Flexible hose of 1/4 in (6.35 mm) bore has to be pushed onto the back of a vacuum oven and stay tight, both under vacuum and with nitrogen at 0.34 bar. The connection passes through a 14.5 mm hole in a 1.2 mm steel panel and is held from inside by an M14 × 1 nut 7 mm thick; a tube fitting with an R 1/8 taper thread screws into its inner end, 15 mm in from the panel's outer face. The gas also passes a 3 mm orifice and may carry solvent vapour, and 800 connections are needed each year from a shop that taps parallel pipe threads.

The hose has to stretch to seal, yet still go on by hand. Three teeth rise from 6.3 mm to 7.3 mm, a stretch of 15% on the hose. Each has a 4 mm ramp facing the hose and a steep 0.6 mm back that resists pull.

The bore is 4 mm, with 1.8 times the area of the 3 mm orifice, so the barb does not set the flow. It leaves 1.15 mm of wall under the teeth.

A 6 mm thick hexagon, 17 mm across flats, bears on the panel and takes a spanner. Behind it, the M14 × 1 shank is 15 mm long, enough for panel and nut. A 2 mm undercut lets the nut pull the hexagon down flat. The inner end is tapped Rp 1/8, 9 mm deep; the taper fitting seals in that parallel thread with compound.

Everything but the flats is round, so I turn it from hexagon bar. The steel is 303: it machines well and stands the vapours once passivated.

CAD program (build123d, mm):

```python
"""Hose barb. Bulkhead barb for 1/4 in hose, tapped Rp 1/8 inside"""

from math import radians, tan
from build123d import *

UP = (0, 0, 1)
CUT = Mode.SUBTRACT
PIPE8 = 9.73
PIPE8_DRILL = 8.8
PORT_TAP = 9
BARB_HEX, BARB_HEX_H, BARB_THREAD, BARB_SHANK, BARB_BORE = 17, 6, 14, 15, 4
BARB_ROOT, BARB_CREST, BARB_TOOTH = 6.3, 7.3, 5.5  # for hose of 1/4 in bore
POINT = tan(radians(31))  # height of a drill's cone over its radius
UNDERCUT = 2


def turned(steps, plane=Plane.XY, mode=Mode.ADD):
    """A solid of revolution about the plane's normal, from (diameter, height) pairs."""
    with BuildSketch(Plane(plane.location * Plane.XZ.location)) as section:
        Polygon((0, steps[0][1]), *[(d / 2, z) for d, z in steps if d], (0, steps[-1][1]), align=None)
    revolve(section.sketch, Axis(plane.origin, plane.z_dir), mode=mode)


def drilled(at, along, d, depth, tap=None, tap_depth=0):
    mouth = [(tap, 0), (tap, tap_depth), (d, tap_depth)] if tap else [(d, 0)]
    turned(mouth + [(d, depth), (0, depth + d / 2 * POINT)], Plane(at, z_dir=along), CUT)


def hexagon(flats, start, end):
    with BuildSketch(Plane.XY.offset(start)) as section:
        RegularPolygon(flats / 2, 6, major_radius=False)
    extrude(section.sketch, end - start)


def barb_steps():
    """Three teeth, from the tip to the hexagon."""
    tips = [BARB_HEX_H + 3 + BARB_TOOTH * n for n in (3, 2, 1)]
    teeth = [step for z in tips for step in ((BARB_ROOT, z), (BARB_CREST, z - BARB_TOOTH + 1.5), (BARB_ROOT, z - BARB_TOOTH + 0.9))]
    return teeth + [(BARB_ROOT, BARB_HEX_H)]


with BuildPart() as barb:
    hexagon(BARB_HEX, 0, BARB_HEX_H)
    turned(barb_steps())
    turned([(BARB_THREAD - 1.5, 0), (BARB_THREAD - 1.5, -UNDERCUT), (BARB_THREAD, -UNDERCUT),
            (BARB_THREAD, 0.7 - BARB_SHANK), (BARB_THREAD - 1.4, -BARB_SHANK)])
    drilled((0, 0, -BARB_SHANK), UP, PIPE8_DRILL, PORT_TAP + 2, PIPE8, PORT_TAP)
    Hole(BARB_BORE / 2)

result = barb.part
```
